A vacuum capacitor has an alumina body and a solid copper end plate above it. We need the piece that joins them, vacuum-tight for life. Both joints are made in one furnace run at 780 °C, and the ceramic must not crack as it cools.

Heights are from the ceramic's upper end face. That face is metallised, Ø62 outside and Ø52 inside, with 0.5 mm chamfers. The plate has a Ø50.75 spigot, 3 mm long, below a flat shoulder at 24.5 mm.

Inside, stay clear of Ø48, where the bellows and its seat are. Outside, a rubber guard ring reaches in to Ø55.5, so keep within that diameter above 1 mm.

Air presses the plate down with 214 N. Someone may also knock the shaft sideways with 100 N, 79.5 mm up; don't count on the plate's mounting to help. The outside runs at up to 125 °C. Yearly need: 3,000.

Cooling is the hard part. Copper shrinks more than alumina by about 11 × 10⁻⁶ × 760 K × 60 mm = 0.5 mm across the joint. Something has to give, so this is a thin sleeve of soft oxygen-free copper, 0.8 mm thick, which yields before the ceramic is overloaded.

Its foot flares to Ø60, just inside the ceramic's outer chamfer, and gives a flat sealing band 2.4 mm wide. The flare has a 1.6 mm outside radius, which ends inside the guard ring's Ø55.5 hole.

Its thinnest wall, 0.6 mm at the mouth, sees 100 × 58.3 / 1,230 mm³ = 4.7 MPa from the knock and 214 / 97 mm² = 2.2 MPa from air.

It is spun over a simple former. No electrode gap depends on its wall, so 3,000 a year need no press tools. The mouth is then bored to Ø50.8 for 3.3 mm, which leaves 0.025 mm a side for filler round the spigot.

The model, in OpenSCAD:

```openscad
// Upper sleeve.

$fn = 192;

BREAK = 0.3;  // the mouth is bored this much deeper than the spigot is long
SLEEVE_D = 52;
UPPER_SLEEVE_L = 24.5;
FLARE_R = 1.6;
SLEEVE_WALL = 0.8;  // thin enough to yield as the seal cools
FOOT_D = 60;
SLEEVE_MOUTH = 50.8;  // bored to take the plate
BEAD_DEPTH = 2.5;
BEAD_H = 2;
PLATE_T = 7.5;
SLEEVE_SEAT = BEAD_DEPTH + BEAD_H;
PLATE_SPIGOT_L = PLATE_T - SLEEVE_SEAT;

length = UPPER_SLEEVE_L;
inside = SLEEVE_D - 2 * SLEEVE_WALL;
mouth_z = length - PLATE_SPIGOT_L - BREAK;

// Both faces of the flare turn about one centre
flare_centre = [SLEEVE_D / 2 + FLARE_R, SLEEVE_WALL + FLARE_R];

// Points of an arc from angle a0 to a1
function arc(centre, r, a0, a1, steps = 24) =
    [for (i = [0:steps])
        let (a = a0 + (a1 - a0) * i / steps)
        centre + r * [cos(a), sin(a)]];

rotate_extrude()
    polygon(concat(
        arc(flare_centre, FLARE_R + SLEEVE_WALL, 270, 180),
        [
            [inside / 2, mouth_z],
            [SLEEVE_MOUTH / 2, mouth_z],
            [SLEEVE_MOUTH / 2, length],
            [SLEEVE_D / 2, length]
        ],
        arc(flare_centre, FLARE_R, 180, 270),
        [
            [FOOT_D / 2, SLEEVE_WALL],
            [FOOT_D / 2, 0]
        ]
    ));
```
